- Holds the roll motor of a robot's tool at the right distance from the tool spindle, inside the wrist's sheet housing.
- Datum: the spindle's axis; x sideways, z up (mm).
- Motor gearbox, behind: axis at z −52.5, body 84 across, 40 mm pilot 4 long, four M5 threads on a 66 mm circle at 45°.
- In front: a gear 66 across on the spindle starts 4 mm away, and the motor's pinion, 45 across, 1 mm away.
- The spindle's 38 mm lock nut reaches into this wall's space.
- Two ties to the next wall: 8 mm dowels at (±48, −10), M6 threads 17 above and below each.
- Housing inside: x ±67, floor at z −97, roof at z 38, upper corners cut from (67, 14) to (52, 38). M5 screws through roof and floor at x ±42.
- A 5 mm cable passes at (54, −49).
- Load: 2.2 kN at the teeth. 20 a year.

The gears run well only if the 52.5 mm between the axes holds under load. So the wall is a stiff 12 mm plate of 6061, and the motor's pilot bore and the dowel holes are finished in one set-up. The dowels fix it to the next wall, which makes the two one gear case.

The sheet housing must not pull it out of place. The wall is therefore 0.5 mm clear of the housing on each side, and is screwed to roof and floor only.

The spindle's opening is 42 mm, 2 mm clear of the lock nut all round. That leaves an 11.5 mm web to the motor's bore. The motor's screws are countersunk, because M5 cap heads stand 5 mm high and the upper two would come within about 0.1 mm of the tips of the spindle's gear. An 11 mm hole passes the cable.

CAD program (CadQuery, mm):

```python
"""Wrist motor wall. The origin is the wrist's hinge pin: the spindle's axis lies at z = -15, and the wall runs forward from y = -188 to -200."""

import math
import cadquery as cq

WRIST_HALF, WRIST_ROOF_HALF, WRIST_TOP, WRIST_BOTTOM, WRIST_T, WALL_T = 70, 54, 26, -115, 3, 12
ROLL_V = -15
MOTOR_WALL_U = 188
ROLL_PILOT = 40
LOCK_NUT_D = 38
ROLL_MODULE = 1.5
ROLL_TEETH = 42
ROLL_PINION_TEETH = 28
ROLL_UNIT_PCD = 66
TIE_X = 48
TIE_V = -25
TIE_PITCH = 34
LEAD_WAY = (54, -64)
ROLL_MOTOR_V = ROLL_V - ROLL_MODULE * (ROLL_TEETH + ROLL_PINION_TEETH) / 2
DOWEL_D = 8
SUNK_HEAD = {4: 8.96, 5: 11.2, 6: 13.44, 8: 17.92, 10: 22.4}
PITCH = {3: 0.5, 4: 0.7, 5: 0.8, 6: 1, 8: 1.25, 10: 1.5, 12: 1.75}
TAP_DRILL = {3: 2.5, 4: 3.3, 5: 4.2, 6: 5, 8: 6.8, 10: 8.5, 12: 10.2}
CLEARANCE = {3: 3.4, 4: 4.5, 5: 5.5, 6: 6.6, 8: 9, 10: 11, 12: 13.5}
BOTH = (1, -1)
MIDDLE_U = MOTOR_WALL_U + WALL_T / 2


def tapped(wall, plane, points, d, length, grip):
    """Blind tapped holes for a set of screws, with the tap drill running on."""
    depth = length - grip + math.ceil(1.5 * PITCH[d])
    return (
        wall.copyWorkplane(cq.Workplane(plane))
        .pushPoints(points)
        .cboreHole(TAP_DRILL[d], d, depth, depth + math.ceil(2.5 * PITCH[d]))
    )


def wrist_wall(u, play=0):
    """One of the three cross walls, which the shell and the floor are screwed to."""
    half, top, bottom = WRIST_HALF - WRIST_T - play, WRIST_TOP - WRIST_T, WRIST_BOTTOM + WRIST_T
    roof = WRIST_ROOF_HALF - 2
    wall = (
        cq.Workplane("XZ", origin=(0, -u, 0))
        .polyline([(half, bottom), (half, -1.5), (roof, top), (-roof, top), (-half, -1.5), (-half, bottom)])
        .close()
        .extrude(WALL_T)
    )
    wall = wall.edges("|Y").filter(lambda e: e.Center().z > -2).fillet(6)
    wall = wall.edges("|Y and <Z").fillet(1)

    # Wrist shell screws above, wrist floor screws below
    middle = -(u + WALL_T / 2)
    screws = [(i * 42, 0) for i in BOTH]
    roof_plane = cq.Plane(origin=(0, middle, top), xDir=(1, 0, 0), normal=(0, 0, 1))
    floor_plane = cq.Plane(origin=(0, middle, bottom), xDir=(1, 0, 0), normal=(0, 0, -1))
    wall = tapped(wall, roof_plane, screws, 5, 12, WRIST_T)
    return tapped(wall, floor_plane, screws, 5, 12, WRIST_T)


front = cq.Workplane("XZ", origin=(0, -(MOTOR_WALL_U + WALL_T), 0))
wall = wrist_wall(MOTOR_WALL_U, play=0.5)

# Motor pilot, spindle lock nut and lead way
wall = wall.copyWorkplane(front).pushPoints([(0, ROLL_MOTOR_V)]).hole(ROLL_PILOT)
wall = wall.copyWorkplane(front).pushPoints([(0, ROLL_V)]).hole(LOCK_NUT_D + 4)
wall = wall.copyWorkplane(front).pushPoints([LEAD_WAY]).hole(11)

# Roll motor screws
wall = (
    wall.copyWorkplane(front)
    .center(0, ROLL_MOTOR_V)
    .polarArray(ROLL_UNIT_PCD / 2, 45, 360, 4)
    .cskHole(CLEARANCE[5], SUNK_HEAD[5], 90)
)

# Wrist tie dowels and screws
wall = wall.copyWorkplane(front).pushPoints([(i * TIE_X, TIE_V) for i in BOTH]).hole(DOWEL_D)
wall = (
    wall.copyWorkplane(front)
    .pushPoints([(i * TIE_X, TIE_V + j * TIE_PITCH / 2) for i in BOTH for j in BOTH])
    .hole(CLEARANCE[6])
)

result = wall
```
